- Takes cold refrigerant gas from a coil's outlet tee to a compressor on rubber mounts, in a narrow cooler.
- Datum: cabinet centre on the floor; x right, y rearward, z up, in mm.
- Sockets for 16 mm pipe, 10 deep, both open rearward. They bottom at (0, 130, 370) on the compressor and (0, 220, 660) on the tee.
- Compressor shell: 124 across, centred at y = −20, up to z = 400. Its outlet pipe rises from the top to z = 500, then turns left.
- Duct walls at x = ±122; rear bulkhead at y = 308.
- A drip pan's underside is at z = 580 and ends at y = 260.
- The pipe gets 9 mm of foam.
- Up to 42 bar; the compressor shakes all its life.
- 600 a year.

A short, direct pipe would carry the compressor's shaking straight into the brazed joints. I give it length instead: from the compressor it goes right to x = 96, forward past the shell, up 96 mm and back again, then in to the centre and up behind the pan to the tee. That is about 1,300 mm of pipe between joints 304 mm apart, and it can flex.

Copper tube of 16 × 1 mm sees 4.2 × 16 / 2 = 34 MPa at 42 bar.

All seven bends are 90 degrees at a radius of 32 mm, two diameters, so one bending tool makes them. The shortest straight between bends is also 32 mm, which leaves the bender something to grip.

The route leaves room for the foam: 9 mm to the duct wall, 9 mm to the rear bulkhead and 5 mm to the pan. The ends are plain, for brazing.

CAD program (CadQuery, mm):

```python
"""Suction pipe."""

import cadquery as cq

COIL_BACK = 170
PORT_Z, PORT_L, SUCTION_Z = 660, 50, 370
GAS_Y = 282
SUCTION_D, PIPE_WALL, LOOP = 16, 1, 96

# corners of the centre line; bends of two diameters. The loop to the right of the compressor takes its shaking
corners = [(0, 130, SUCTION_Z), (0, 200, SUCTION_Z), (LOOP, 200, SUCTION_Z), (LOOP, -150, SUCTION_Z), (LOOP, -150, SUCTION_Z + LOOP),
           (LOOP, GAS_Y, SUCTION_Z + LOOP), (0, GAS_Y, SUCTION_Z + LOOP), (0, GAS_Y, PORT_Z), (0, COIL_BACK + PORT_L, PORT_Z)]

path = cq.Wire.makePolygon([cq.Vector(*p) for p in corners]).fillet(2 * SUCTION_D)

result = (
    cq.Workplane("XZ", origin=corners[0])
    .circle(SUCTION_D / 2)
    .circle(SUCTION_D / 2 - PIPE_WALL)
    .sweep(path)
)
```
